A compartment in a robot's frame holds its circuit boards and needs a lid. Origin: the lower rear screw, on the compartment's milled rim; x points forward, y up and z outward. Seen from outside, x therefore runs to the left: drawn with x to the right, the lid would come out mirrored.

The rim's outline has its corners at (−10, −10), (204, −10), (206, 152), (168, 262) and (−10, 262). M6 threads sit at (0, 0), (194, 0), (196, 148), (158, 251) and (0, 252). A board with six switches covers x 7 to 63, y 17 to 167, and its switches reach z 12.6.

Six rubber keys work them, in a column centred on (28, 84) and 18 apart, each in a moulded recess 16 across. They belong to one pad, 34 × 122, which must seal against the lid. A guard with a 38 × 156 foot clamps the pad with two M4, 140 apart. Guard and pad need a flat seat at z 22. The place is dusty and gets knocked. 300 a year.

The lid follows the rim's outline as a shallow tray, 24 high, sand cast in A356. Walls and roof are 7 thick, which stands knocks and leaves 17 inside, over 4 mm above the switches. The sides lean in slightly so the pattern draws, and the rim is milled flat to seal.

Five bosses inside carry the M6 screws. Their heads are sunk 9, which leaves 15 under each.

For the keys, a recess of 43 × 161 is milled 2 deep into the roof and gives the flat seat at z 22. In it a window of 28 × 112 passes all six keys and their recesses. The pad overlaps the window by 3 at the sides and 5 at the ends, and the guard squeezes it there.

After milling only 5 mm of roof would be left for the M4 threads, so two small bosses under it make 8.

The model, in build123d:

```python
"""Board cover, in the robot frame's own axes: x forward, y outward, z up. The brief's origin lies at (108, 232, 408); its y is z here, and its z is y."""

import math
from collections import namedtuple
from build123d import *

STOCK = 3  # on cast faces that are machined
LEAD_IN = 1
PITCH = {3: 0.5, 4: 0.7, 5: 0.8, 6: 1, 8: 1.25, 10: 1.5, 12: 1.75, 16: 2, 20: 2.5, 24: 3}
CLEAR = {3: 3.4, 4: 4.5, 5: 5.5, 6: 6.6, 8: 9, 10: 11, 12: 13.5, 16: 17.5, 24: 28}
CENTRE = (0, 0)
Bore = namedtuple("Bore", "side at d floor top core mouth", defaults=(0, None))  # core: diameter left standing; mouth: level of a seat's lead-in
Flat = namedtuple("Flat", "side box floor top corner turn", defaults=(11, 0))
Holes = namedtuple("Holes", "side at d top depth kind pitch", defaults=("drill", None))  # kind: drill, tap, ream, flat, pin (blind, reamed in a jig)


def polar(radius, angle, about=CENTRE):
    return about[0] + radius * math.cos(math.radians(angle)), about[1] + radius * math.sin(math.radians(angle))


def grid(firsts, seconds):
    return [(a, b) for a in firsts for b in seconds]


def xyz(axis, at, level):
    return {"x": (level, at[0], at[1]), "y": (at[0], level, at[1]), "z": (at[0], at[1], level)}[axis[-1]]


def sense(side):
    return -1 if side[0] == "-" else 1


def seat(side, at, level, turn=0):
    """A place on a face, with z pointing out of it."""
    return Location(Plane(xyz(side, at, level), xyz(side, (1, 0), 0), xyz(side, CENTRE, sense(side)))) * Rot(0, 0, turn)


def corners(points):
    """An outline from its corners (a, b) or (a, b, radius), as the circles that it wraps."""
    circles = []
    for before, here, after in zip([points[-1], *points], points, [*points[1:], points[0]]):
        corner, radius = Vector(*here[:2]), here[2] if len(here) > 2 else 0
        back, on = (Vector(*before[:2]) - corner).normalized(), (Vector(*after[:2]) - corner).normalized()
        turn = on.cross(back).Z
        centre = corner + (back + on) * (radius / abs(turn)) if radius else corner
        circles.append((centre.X, centre.Y, math.copysign(radius, turn)))
    return circles


def box(a0, a1, b0, b1, radius=0):
    return corners([(a0, b0, radius), (a1, b0, radius), (a1, b1, radius), (a0, b1, radius)])


def inset(outline, by):
    return [(a, b, r - by) for a, b, r in outline]


def sketch(outline, place):
    """The face inside a belt of lines and arcs round circles (a, b, radius); a negative radius is a hollow corner."""
    pairs = list(zip(outline, [*outline[1:], outline[0]]))
    normals = [math.degrees(math.atan2(q[1] - p[1], q[0] - p[0]) - math.acos((p[2] - q[2]) / math.dist(p[:2], q[:2]))) for p, q in pairs]
    edges = []
    for (p, q), arrive, leave in zip(pairs, [normals[-1], *normals], normals):
        if p[2]:
            sweep_angle = (leave - arrive) % 360 - (360 if p[2] < 0 else 0)
            edges.append(Edge.make_three_point_arc(*(place(polar(p[2], arrive + sweep_angle * k / 2, p)) for k in range(3))))
        edges.append(Edge.make_line(place(polar(p[2], leave, p)), place(polar(q[2], leave, q))))
    return Face(Wire(edges))


def section(axis, outline, level):
    return sketch(outline, lambda at: xyz(axis, at, level))


def prism(axis, outline, start, end, mode=Mode.ADD):
    return extrude(section(axis, outline, start), abs(end - start), dir=xyz(axis, CENTRE, math.copysign(1, end - start)), mode=mode)


def lofted(axis, rows, mode=Mode.ADD, ruled=True):
    loft([section(axis, outline, level) for level, outline in rows], ruled=ruled, mode=mode)


def drafted(axis, outline, steps, mode=Mode.ADD):
    """One outline, set in by so much at each level: steps of (level, inset)."""
    lofted(axis, [(level, inset(outline, by)) for level, by in steps], mode)


def revolved(axis, profile, at=CENTRE, mode=Mode.ADD):
    """A profile of (radius, level[, corner radius]) turned about an axis."""
    face = sketch(corners(profile), lambda p: xyz(axis, (at[0], at[1] - p[0]), p[1]))
    return revolve(face, Axis(xyz(axis, at, 0), xyz(axis, CENTRE, 1)), mode=mode)


def cones(axis, d_start, d_end, start, end, places=(CENTRE,), mode=Mode.ADD):
    with Locations(*(seat(("+" if end > start else "-") + axis[-1], at, (start + end) / 2) for at in places)):
        Cone(d_start / 2, d_end / 2, abs(end - start), mode=mode)


def tap_drill(holes):
    """Diameter and depth of the hole under a thread."""
    pitch = holes.pitch or PITCH[holes.d]
    return holes.d - pitch, holes.depth + 2 * pitch


def reamer_drill(holes):
    return round(holes.d - 0.3, 2), holes.depth + 1


def flat_outline(flat):
    middle = (sum(flat.box[:2]) / 2, sum(flat.box[2:]) / 2)
    return [(*polar(b - middle[1], flat.turn + 90, polar(a - middle[0], flat.turn, middle)), radius) for a, b, radius in box(*flat.box, flat.corner)]


def bore_profile(bore):
    out, wall = sense(bore.side), bore.d / 2
    if bore.mouth is None:
        upper = [(wall, bore.top), (bore.core / 2, bore.top)]
    else:
        upper = [(wall, bore.mouth - out * LEAD_IN), (wall + 2 * LEAD_IN, bore.mouth + out * LEAD_IN), (bore.core / 2, bore.mouth + out * LEAD_IN)]
    return [(bore.core / 2, bore.floor), (wall, bore.floor), *upper]


def hole_profile(holes):
    profile = [(0, holes.top)]
    for d, depth in [(holes.d, holes.depth)] + ([tap_drill(holes)] if holes.kind == "tap" else [reamer_drill(holes)] if holes.kind == "ream" else []):
        profile += [(d / 2, profile[-1][1]), (d / 2, holes.top - sense(holes.side) * depth)]
    return [*profile, (0, profile[-1][1] - sense(holes.side) * 0.3 * holes.d * (holes.kind == "pin"))]


def machine(cuts):
    """Faces and bores first, then the holes."""
    faces = [prism(cut.side, flat_outline(cut), cut.floor, cut.top, Mode.PRIVATE) for cut in cuts if isinstance(cut, Flat)]
    bores = [revolved(cut.side, bore_profile(cut), cut.at, Mode.PRIVATE) for cut in cuts if isinstance(cut, Bore)]
    holes = [revolved(cut.side, hole_profile(cut), at, Mode.PRIVATE) for cut in cuts if isinstance(cut, Holes) for at in cut.at]
    for features in (faces + bores, holes):
        if features:
            add(features, mode=Mode.SUBTRACT)


BOARD_BOX = corners([(98, 398, 12), (312, 398, 12), (314, 560, 20), (276, 670, 18), (98, 670, 12)])
BOX_RIM = 232
BOX_FACE = (30, 326, 386, 682)
BOX_SCREWS = [(108, 408), (302, 408), (304, 556), (266, 659), (108, 660)]
BRAKE_BOARD_AT = (143, 500)
BOARD_COVER_TOP, GUARD_AT = 256, (136, BRAKE_BOARD_AT[1] - 8)
GUARD_SCREWS = grid([GUARD_AT[0]], (GUARD_AT[1] - 70, GUARD_AT[1] + 70))
GUARD_SEAT = BOARD_COVER_TOP - 2
GUARD_HALF = (19, 78)
BOARD_COVER_CUTS = [Flat("-y", BOX_FACE, BOX_RIM, BOX_RIM - STOCK - 1, 31.5), Holes("+y", BOX_SCREWS, CLEAR[6], BOARD_COVER_TOP, 26), Holes("+y", BOX_SCREWS, 11, BOARD_COVER_TOP, 9, "flat"),
                    Flat("+y", [at + k * (half + 2.5) for at, half in zip(GUARD_AT, GUARD_HALF) for k in (-1, 1)], GUARD_SEAT, BOARD_COVER_TOP + 1, 7), Holes("+y", GUARD_SCREWS, 4, GUARD_SEAT, 10, "tap")]


def board_cover_casting():
    with BuildPart() as cover:
        drafted("y", BOARD_BOX, [(BOX_RIM - STOCK, 0), (BOARD_COVER_TOP - 3, 1), (BOARD_COVER_TOP, 3)])
        drafted("y", BOARD_BOX, [(BOX_RIM - STOCK, 7), (BOARD_COVER_TOP - 7, 8)], Mode.SUBTRACT)
        cones("y", 15, 17, BOX_RIM - STOCK, BOARD_COVER_TOP - 5, BOX_SCREWS)
        cones("y", 10, 12, BOARD_COVER_TOP - 10, BOARD_COVER_TOP - 5, GUARD_SCREWS)
        drafted("y", box(GUARD_AT[0] - 14, GUARD_AT[0] + 14, GUARD_AT[1] - 56, GUARD_AT[1] + 56, 8), [(BOARD_COVER_TOP - 7, 0.5), (BOARD_COVER_TOP, 0)], Mode.SUBTRACT)
    return cover.part


blank = board_cover_casting()
cuts = BOARD_COVER_CUTS

with BuildPart() as piece:
    add(blank)
    machine(cuts)

result = piece.part
```
